At the tail of a drone's battery, a small panel surrounds the charging socket and shows three lamps. Coordinates in mm: x from the middle, y ahead, z up from the floor; the tail's outer face is at about y -36.
- Opening in the housing's wall: 21.5 wide at z 23.2, 20.8 at its top, z 29.75. The wall is 1.1 thick and curves forward at both ends.
- The battery's floor supports the panel at z 23.2.
- Socket: 7.5 x 2.5 outside, centred on x 5.3, z 25.95, mouth at y -36.2.
- Lamps shine from inside at x -7.8, -4.8 and -1.8; their light should show at z 27.
- A circuit board 0.8 thick lies behind, top at z 24.7, rear edge at y -34.3. Two posts hang from the housing's roof at (±5, -32.1), radius 0.7, down to z 29.1.
- It goes in before the housing closes, and must not fall out or be pushed in by a plug.
- 100,000 needed yearly.

The lamps have to show without holes or separate light guides, so the whole panel is injection moulded in translucent ABS. Three bumps, 1.7 mm across and 0.6 mm proud, mark where the light comes through.

The plate is 1.2 mm thick and fills the opening with about 0.05 mm of play at the sides. Its sides lean inward towards the top, like the opening's, so the housing slides down over it.

Nothing fixes it. A flange behind the plate reaches about 1 mm past the opening at each side and 0.6 mm above it, so the panel can't fall out. Its back ends 0.1 mm from the two posts, and the plate's foot stands 0.1 mm from the circuit board's edge. A plug pushes at about z 26, well below the posts, so the board takes most of the push and the posts hold the top. The flange starts at z 25.1, 0.4 mm above the circuit board, and is open in the middle for the socket and the light. The socket's opening has 0.1 mm of play all round.

The model, in CadQuery:

```python
"""Battery panel."""

import math
import cadquery as cq

BODY_W, BODY_L, BODY_R, BODY_Y = 34.4, 87, 9, 7.5
SEAM = 17.5
DECK = 22
TOP = 34
WALL = 1.1
DRAFT = 1
REAR = BODY_Y - BODY_L / 2
GAP = 0.1
PCB_T = 0.8
RIB = 1.2
BASE_TOP = DECK + RIB
PANEL_W, PANEL_TOP, PANEL_Y, PANEL_T = 21, 29.7, REAR + 0.4, 1.2
LAMPS, LAMP_Z, LAMP_D = (-7.8, -4.8, -1.8), 27, 1.7
USB_X = 5.3
USB_SIZE = (7.5, 5.6, 2.5)
CHARGER_Z = BASE_TOP + 0.7      # room under it for the socket's soldered legs


def tan(degrees):
    return math.tan(math.radians(degrees))


def block(x, y, z0, z1, width, length):
    """A box about (x, y), from z0 to z1."""
    return cq.Workplane("XY", origin=(x, y, z0)).box(
        width, length, z1 - z0, centered=(True, True, False)
    )


def drafted_body(inset, z0, z1):
    inset += (z0 - SEAM) * tan(DRAFT)
    plan = (
        cq.Sketch()
        .rect(BODY_W - 2 * inset, BODY_L - 2 * inset)
        .vertices()
        .fillet(BODY_R - inset)
    )
    return (
        cq.Workplane("XY", origin=(0, BODY_Y, z0))
        .placeSketch(plan)
        .extrude(z1 - z0, taper=DRAFT)
    )


def panel_outline():
    foot = (PANEL_W + 0.5) / 2 - (BASE_TOP - DECK - GAP) / tan(87)
    head = (PANEL_W + 0.5) / 2 - (PANEL_TOP - DECK - GAP) / tan(87)      # leaning sides
    return (
        cq.Workplane("XZ", origin=(0, PANEL_Y + PANEL_T, 0))
        .polyline([(-foot, BASE_TOP), (foot, BASE_TOP), (head, PANEL_TOP), (-head, PANEL_TOP)])
        .close()
    )


USB_Z = CHARGER_Z + PCB_T + USB_SIZE[2] / 2
FLANGE_FOOT, FLANGE_BACK = CHARGER_Z + PCB_T + 0.4, PANEL_Y + 2 * PANEL_T + 0.3


def panel_flange():
    """It lies behind the case's wall, above and at both sides."""
    y, depth = (PANEL_Y + PANEL_T + FLANGE_BACK) / 2, FLANGE_BACK - PANEL_Y - PANEL_T
    room = drafted_body(WALL + 0.05, DECK - 1, TOP + 1).union(panel_outline().extrude(-depth))
    return (
        block(0, y, FLANGE_FOOT, PANEL_TOP + 0.6, PANEL_W + 2.2, depth)
        .cut(block(0, y, FLANGE_FOOT, PANEL_TOP - 1, PANEL_W - 2, depth))
        .intersect(room)
    )


def make_battery_panel():
    lamps = (
        cq.Workplane("XZ", origin=(0, PANEL_Y, 0))
        .pushPoints([(x, LAMP_Z) for x in LAMPS])
        .circle(LAMP_D / 2)
        .extrude(0.6, taper=15)
    )
    usb = (
        cq.Workplane("XY", origin=(USB_X, PANEL_Y + PANEL_T / 2, USB_Z))
        .box(USB_SIZE[0] + 0.2, PANEL_T, USB_SIZE[2] + 0.2)
        .edges("|Y")
        .fillet(0.7)
    )
    return (
        panel_outline()
        .extrude(PANEL_T)
        .union(panel_flange())
        .union(lamps)
        .edges("<Y")
        .fillet(0.35)
        .cut(usb)
    )


result = make_battery_panel()
```
